This is the top of a robot's cabinet: it carries a robot arm at the rear and a goods tray in front. Positions are from its centre, x across and y toward the rear.

- Its edge follows the cabinet's skin: 588 by 828 mm, both ends bowed at 670 mm radius, with corner facets at 22 degrees to the sides.
- M8 screws come from the frame below at (±271.7, ±100) and (±100, ±204).
- The arm's riser, 254 by 176 mm, is centred at (0, 209). M6 screws hold it from above at (±150, 150) and (±150, 268).
- A cable bundle passes at (-60, 157), inside the riser, through a rubber grommet made for a 44 mm hole in 10 mm plate.
- The arm tips the riser with up to 510 N m, to either side, ahead or back.
- People lean on the edges. 120 a year.

One flat plate of 10 mm 6061 serves as lid, tray shelf and arm foundation. It is laser-cut to the skin's outline and left bare, so the tray doesn't scrape off paint.

Sideways, the arm's 510 N m pulls on the riser's screws across 300 mm: 510 / 0.300 = 1,700 N, or 850 N on each of two. Ahead or back, the screws are only 118 mm apart: 510 / 0.118 = 4,320 N, or 2,160 N on each of two. Threads cut through the plate are 10 mm long, 1.7 diameters for M6, which is ample in this alloy and needs no nuts.

Sideways, the nearest frame screw stands 50 mm further in. If it holds the 1,700 N alone, a strip only as wide as the riser's 176 mm is bent by 85 N m on 2,930 mm³: 29 MPa. Ahead or back, even the whole 510 N m on a strip as wide as the riser's 254 mm, less the 44 mm cable hole, makes 146 MPa on 3,500 mm³; 6061-T6 yields at about 240 MPa.

The eight M8 holes are threaded too, since their screws come from below. The cable hole is a plain 44 mm. The upper edge gets a 1 mm chamfer on the router, for the hands that rest on it.

The model, in build123d:

```python
"""Deck."""

import math
from build123d import *

CABINET_PLAN = (414, 670, 20, 35, 68, 40, 294)
LAND = 4  # flat between the bow and the corner
DECK_T = 10
DECK_BREAK = 1
SHEET = 1.5
TUBE = 40
SIDE_X = CABINET_PLAN[6] - SHEET
PANEL_NUT = (4, 5.9, 9, 0.8, 10.8, 4.5)
FRAME_X, FRAME_Y = SIDE_X - PANEL_NUT[3] - TUBE / 2, 204
RAIL_SCREW = 100
RAIL_SCREWS = [(sx * x, sy * y) for x, y in ((FRAME_X, RAIL_SCREW), (RAIL_SCREW, FRAME_Y)) for sx in (1, -1) for sy in (1, -1)]
ARM_Y = 209
RISER_W = 254
ANGLE_SCREW = (23, 59)
RISER_WAY = (-60, -52, 44)  # harness hole: place from the riser's middle, diameter


def sin(a):
    return math.sin(math.radians(a))


def cos(a):
    return math.cos(math.radians(a))


def corners(w, l, x=0, y=0):
    return [(x + sx * w / 2, y + sy * l / 2) for sx in (1, -1) for sy in ((1, -1) if l else (0,))]


def walk(start, heading, steps, side=0):
    """Edges of a path of straights (a length) and bends (angle to the left, radius), shifted to the left by side."""
    here, edges = Vector(*start), []
    left = lambda a: Vector(-sin(a), cos(a))
    for step in steps:
        if isinstance(step, tuple):
            angle, radius = step[0], math.copysign(step[1], step[0])
            centre = here + left(heading) * radius
            edges.append(Edge.make_three_point_arc(*[centre - left(heading + angle * f) * (radius - side) for f in (0, 0.5, 1)]))
            heading += angle
            here = centre - left(heading) * radius
        else:
            there = here + left(heading - 90) * step
            edges.append(Edge.make_line(here + left(heading) * side, there + left(heading) * side))
            here = there
    return edges


def end_path(plan, inset, back):
    """From the left side at y = back round the front to the right side."""
    nose, bow, sweep, corner, facet, shoulder, half = plan
    x = bow * sin(sweep) + LAND * cos(sweep) + corner * (sin(facet) - sin(sweep)) + shoulder * (1 - sin(facet))
    slant = (half - x) / cos(facet)
    y = -nose + bow * (1 - cos(sweep)) + LAND * sin(sweep) + corner * (cos(sweep) - cos(facet)) + slant * sin(facet) + shoulder * cos(facet)
    side = [back - y, (90 - facet, shoulder - inset), slant, (facet - sweep, corner - inset), LAND]
    return (inset - half, back), -90, [*side, (2 * sweep, bow - inset), *side[::-1]]


def end_face(plan, inset=0, back=0):
    edges = walk(*end_path(plan, inset, back))
    return Face(Wire([*edges, Edge.make_line(edges[-1] @ 1, edges[0] @ 0)]))


ANGLE_SCREWS = corners(RISER_W + 2 * ANGLE_SCREW[0], 2 * ANGLE_SCREW[1], 0, ARM_Y)


def cabinet_plate(thickness):
    with BuildPart() as plate:
        with BuildSketch():
            add(end_face(CABINET_PLAN))
            mirror(about=Plane.XZ)
            with Locations(*RAIL_SCREWS):
                Circle(8 / 2, mode=Mode.SUBTRACT)
        extrude(amount=thickness, dir=(0, 0, 1))
    return plate.part


with BuildPart() as deck:
    add(cabinet_plate(DECK_T))
    chamfer(deck.faces().sort_by(Axis.Z)[-1].outer_wire().edges(), DECK_BREAK)
    with Locations(*ANGLE_SCREWS):
        Hole(6 / 2)
    with Locations((RISER_WAY[0], ARM_Y + RISER_WAY[1])):
        Hole(RISER_WAY[2] / 2)

result = deck.part
```
